When a 1.3 t milling robot is lifted by forklift, this bracket passes half its weight, 6.4 kN upward, from a fork pocket into the column. The column offers a level round pad, 100 mm across, whose centre is the datum: its four M16 threads form a rectangle 32 mm outward by 54 mm fore and aft, centred 7 mm outward, and are reached only from above. The pocket, a steel tube 180 wide, 90 high and 360 long, is welded on with its near face 108 mm outward, its middle 134 mm up and 106 mm to the rear, and a 10 mm gusset with legs of 142 and 150 mm and its corner cut off by 20 is welded inside the angle in line with the pad's centre; 1,500 a year.

The load sits 198 mm outward and the pad ends at 50, so the plate sees 6.4 × 148 = 950 N m at the pad's edge. A bare 10 mm plate, 200 wide, would reach 285 MPa there, above the yield of S235. The gusset therefore carries the bending, and the bracket stays at 10 mm.

It is laser cut and bent once into an angle, so no weld crosses the corner. The inside radius of 16 mm suits the plate and fits under the gusset's cut corner.

The lower leg ends flush with the pad's inner edge. The upright leg is 192 mm high, which leaves room for weld above and below the pocket. The 200 mm width starts flush with the pocket's front end and gives a long seam along it. Four 18 mm holes take the M16 screws, with their heads on either side of the gusset and open from above. S235 welds without preheating.

CAD program (CadQuery, mm):

```python
"""Left bracket.

The origin lies on the column's turning axis at floor level; the pad's centre is at (-320, 24, 414). Outward is -X, the rear is +Y, up is +Z.
"""

import cadquery as cq

CLEARANCE = {3: 3.4, 4: 4.5, 5: 5.5, 6: 6.6, 8: 9, 10: 11, 12: 13.5, 16: 17.5, 20: 22, 24: 25}


def corners(width, height, x=0, y=0):
    return [(x + i * width / 2, y + j * height / 2) for i, j in ((1, 1), (-1, 1), (-1, -1), (1, -1))]


FORK_PAD = (-320, 24)
FORK_PAD_Z = 414
FORK_PAD_SPOTS = corners(32, 54, FORK_PAD[0] - 7, FORK_PAD[1])
BRACKET_T = 10
LEFT_BRACKET_X, LEFT_BRACKET_Y, LEFT_BRACKET_TOE, LEFT_BRACKET_TOP, LEFT_BRACKET_W, LEFT_BRACKET_BEND = -428, 50, -270, 606, 200, 16

x, z, t = LEFT_BRACKET_X, FORK_PAD_Z, BRACKET_T
inner, outer = LEFT_BRACKET_BEND, LEFT_BRACKET_BEND + t

bracket = (
    cq.Workplane("XZ", origin=(0, LEFT_BRACKET_Y, 0))
    .moveTo(LEFT_BRACKET_TOE, z)
    .lineTo(LEFT_BRACKET_TOE, z + t)
    .lineTo(x + t + inner, z + t)
    .tangentArcPoint((-inner, inner))
    .lineTo(x + t, LEFT_BRACKET_TOP)
    .lineTo(x, LEFT_BRACKET_TOP)
    .lineTo(x, z + outer)
    .tangentArcPoint((outer, -outer))
    .close()
    .extrude(LEFT_BRACKET_W / 2, both=True)
)

# screws
bracket = (
    bracket.copyWorkplane(cq.Workplane("XY", origin=(0, 0, z + t)))
    .pushPoints(FORK_PAD_SPOTS)
    .hole(CLEARANCE[16] + 0.5)
)

result = bracket
```
